A servo motor's encoder needs a removable, watertight cover that also holds the signal connector. Distances run rearward from its joint with the motor.

Requirements:
- Fit over a collar 68.96 mm across and 5 mm high, which carries an O-ring; the joint face is 97 mm across, with four M3 threads on an 89 mm circle at 45°.
- Clear the encoder: feet out to 31 mm radius near the joint, and a wire loop of 28 mm radius as far as 37.2 mm.
- Carry a receptacle that faces sideways at 90°, centred at 23 mm. Its flange is 38 mm square, with holes 29.4 mm apart for M3 screws; its back is 28 mm across, and its solder cups reach 10 mm behind the flange. A 0.8 mm gasket lies under it.
- End within 65 mm of the joint.
- IP65, 20,000 a year.

The receptacle's flange sets the length: centred at 23 mm and 38 mm square, it ends at 42 mm, and so does the cover. That leaves 2.3 mm between the wire loop and the inside of the end wall.

I die-cast it in A380. The die opens along the axis and one slide forms the sideways port, 29.5 mm square with rounded corners. The cup's wall is about 2.5 mm and tapers for release; 23 outer ribs run along the pull and stop short of the connector's boss.

The boss is 40 mm wide and its face lies 50.5 mm from the axis. The solder cups then end about 13 mm outside the wire loop, which gives the leads room to turn. Two pockets lighten the boss from the joint side.

Only the joint, the 69 mm bore and the boss's face are machined, and the screw holes drilled. The connector's threads are blind and 6 mm deep.

The part in build123d (millimetres):

```python
"""Encoder cover."""

from functools import cache
from math import cos, hypot, radians, sin, sqrt, tan
from build123d import *

PITCH = {2: 0.4, 3: 0.5, 4: 0.7, 5: 0.8, 6: 1.0}
CLEARANCE = {2: 2.4, 3: 3.4, 4: 4.5, 5: 5.5}
DRILL_POINT = 140
LEAD_IN = 0.5
STOCK = 0.5  # left on the joint face for machining
FRAME = 100
COVER_SEAM = -157
REAR_END = -199
COLLAR_L = 5
COVER_L = COVER_SEAM - REAR_END
COVER_FLANGE_D, COVER_FLANGE_T = 96, 3
CUP_FOOT_D, CUP_END_D, CUP_END_T = 74, 71.5, 2.5
COVER_BORE_D, CUP_INSIDE_D = 69, 66.5
RIBS, RIB_PITCH, RIB_H, RIB_FOOT_W, RIB_END_W, RIB_ROOT_R = 23, 12.3, 2.3, 3.6, 2.6, 1.5
BOSS_W, BOSS_Y, SIGNAL_Z = 40, 50.5, -180
BOSS_POCKET, BOSS_POCKET_AT, PORT_R = (9, 6, 6), (13.5, 38.8), 8.5
COVER_CIRCLE = 89
SHELL_HOLES = 29.4
SHELL_THREAD = 6
SHELL_PORT = 29.5


def polar(radius, angle):
    return radius * cos(radians(angle)), radius * sin(radians(angle))


def turn(point, angle):
    return tuple(Vector(*point).rotate(Axis.Z, angle))[:len(point)]


def circle_of(diameter, count, start=0):
    return [polar(diameter / 2, start + 360 * k / count) for k in range(count)]


def corners_of(length, width):
    return [(i * length / 2, j * width / 2) for i, j in ((1, 1), (-1, 1), (-1, -1), (1, -1))]


def half_section(points):
    """The face to revolve about z, from its (radius, z) corners."""
    with BuildSketch(Plane.XZ) as section:
        with BuildLine():
            Polyline(*points, close=True)
        make_face()
    return section.sketch


def drill_tip(diameter):
    return diameter / 2 / tan(radians(DRILL_POINT / 2))


def tap_drill(size, thread):
    """Diameter and full depth of the hole under a blind thread."""
    return size - PITCH[size], thread + 2 * PITCH[size]


def blind_hole(diameter, depth):
    with BuildPart() as hole:
        revolve(half_section([(0, 0), (diameter / 2, 0), (diameter / 2, -depth), (0, -depth - drill_tip(diameter))]), Axis.Z)
    return hole.part


def tapped_hole(size, thread):
    with BuildPart() as hole:
        add(blind_hole(*tap_drill(size, thread)))
        Cylinder(size / 2, thread, align=TOP)
    return hole.part


TOP, FOOT = (Align.CENTER, Align.CENTER, Align.MAX), (Align.CENTER, Align.CENTER, Align.MIN)
COVER_SCREWS = circle_of(COVER_CIRCLE, 4, 45)
SHELL_SCREWS = corners_of(SHELL_HOLES, SHELL_HOLES)


def cup_section(diameter, rib_w):
    """The cover's round wall with its cooling ribs, which leave the boss free."""
    r, tip = diameter / 2, rib_w * 0.3
    root = sqrt(r * r - rib_w * rib_w / 4)
    angles = [270 + RIB_PITCH * (k - (RIBS - 1) / 2) for k in range(RIBS)]
    with BuildSketch() as section:
        with BuildLine():
            for angle, following in zip(angles, [*angles[1:], angles[0] + 360]):
                flank = [turn(p, angle) for p in ((root, -rib_w / 2), (r + RIB_H - 0.8 * tip, -tip), (r + RIB_H, 0), (r + RIB_H - 0.8 * tip, tip), (root, rib_w / 2))]
                Line(*flank[:2])
                ThreePointArc(*flank[1:4])
                Line(*flank[3:])
                ThreePointArc(flank[4], polar(r, (angle + following) / 2), turn((root, -rib_w / 2), following))
        make_face()
        fillet([v for v in section.vertices() if hypot(v.X, v.Y) < r + 0.01], RIB_ROOT_R)
    return section.face()


COVER_BORE = [(COVER_BORE_D / 2 + LEAD_IN, 0), (COVER_BORE_D / 2, 1), (COVER_BORE_D / 2, COLLAR_L + 0.5), (COVER_BORE_D / 2 - 1, COLLAR_L + 1.5)]
PORT_AT = COVER_SEAM - SIGNAL_Z


def cover_rooms():
    """What the core forms: the inside of the cup, and two pockets in the boss."""
    top = COVER_L - CUP_END_T
    with BuildPart() as cup:
        revolve(half_section([(0, -STOCK), (COVER_BORE_D / 2 - 0.3, -STOCK), (CUP_INSIDE_D / 2, top - 1.5), (CUP_INSIDE_D / 2 - 1.5, top), (0, top)]), Axis.Z)
    with BuildPart() as pockets:
        with BuildSketch(Plane.XY.offset(-STOCK)):
            with Locations(*[(way * BOSS_POCKET_AT[0], BOSS_POCKET_AT[1]) for way in (1, -1)]):
                RectangleRounded(*BOSS_POCKET[:2], 1.5)
        extrude(amount=BOSS_POCKET[2] + STOCK, taper=3)
    return [cup.part, *pockets.solids()]


def cover_port(beyond=2):
    """What the slide forms in the boss, and so far beyond its face."""
    with BuildPart() as port:
        for y in (BOSS_Y / 2, BOSS_Y + beyond):
            grown = (y - BOSS_Y) * tan(radians(2))
            with BuildSketch(Plane((0, y, PORT_AT), x_dir=(1, 0, 0), z_dir=(0, 1, 0))):
                RectangleRounded(SHELL_PORT + 2 * grown, SHELL_PORT + 2 * grown, PORT_R + grown)
        loft(ruled=True)
    return port.part


@cache
def cover_outside():
    with BuildPart() as solid:
        with Locations((0, 0, -STOCK)):
            Cone(COVER_FLANGE_D / 2, COVER_FLANGE_D / 2 - 0.1, COVER_FLANGE_T + STOCK, align=FOOT)
        loft([Pos(0, 0, COVER_FLANGE_T) * cup_section(CUP_FOOT_D, RIB_FOOT_W), Pos(0, 0, COVER_L) * cup_section(CUP_END_D, RIB_END_W)], ruled=True)
        for z, spare in ((-STOCK, 0.8), (COVER_L, 0)):  # boss of the signal receptacle
            with BuildSketch(Plane.XY.offset(z)):
                Rectangle(BOSS_W + spare, BOSS_Y + 0.3 + spare * 0.7, align=(Align.CENTER, Align.MIN))
        loft(ruled=True)
    return solid.part


def cover_casting():
    """As it leaves the die, which parts at the joint face. Its z points to the rear."""
    with BuildPart() as casting:
        add(cover_outside())
        add([*cover_rooms(), cover_port()], mode=Mode.SUBTRACT)
    return casting.part


face = Plane((0, BOSS_Y, PORT_AT), x_dir=(0, 0, 1), z_dir=(0, 1, 0))
with BuildPart() as cover:
    add(cover_casting())
    revolve(half_section([*COVER_BORE, (0, COVER_BORE[-1][1]), (0, -1), (FRAME, -1), (FRAME, 0)]), Axis.Z, mode=Mode.SUBTRACT)
    split(bisect_by=face, keep=Keep.BOTTOM)
    with Locations(*[(x, y, COVER_FLANGE_T) for x, y in COVER_SCREWS]):
        Hole(CLEARANCE[3] / 2, COVER_FLANGE_T)
    with Locations(*[face.location * Pos(x, y) for x, y in SHELL_SCREWS]):
        add(tapped_hole(3, SHELL_THREAD), mode=Mode.SUBTRACT)

result = cover.part
```
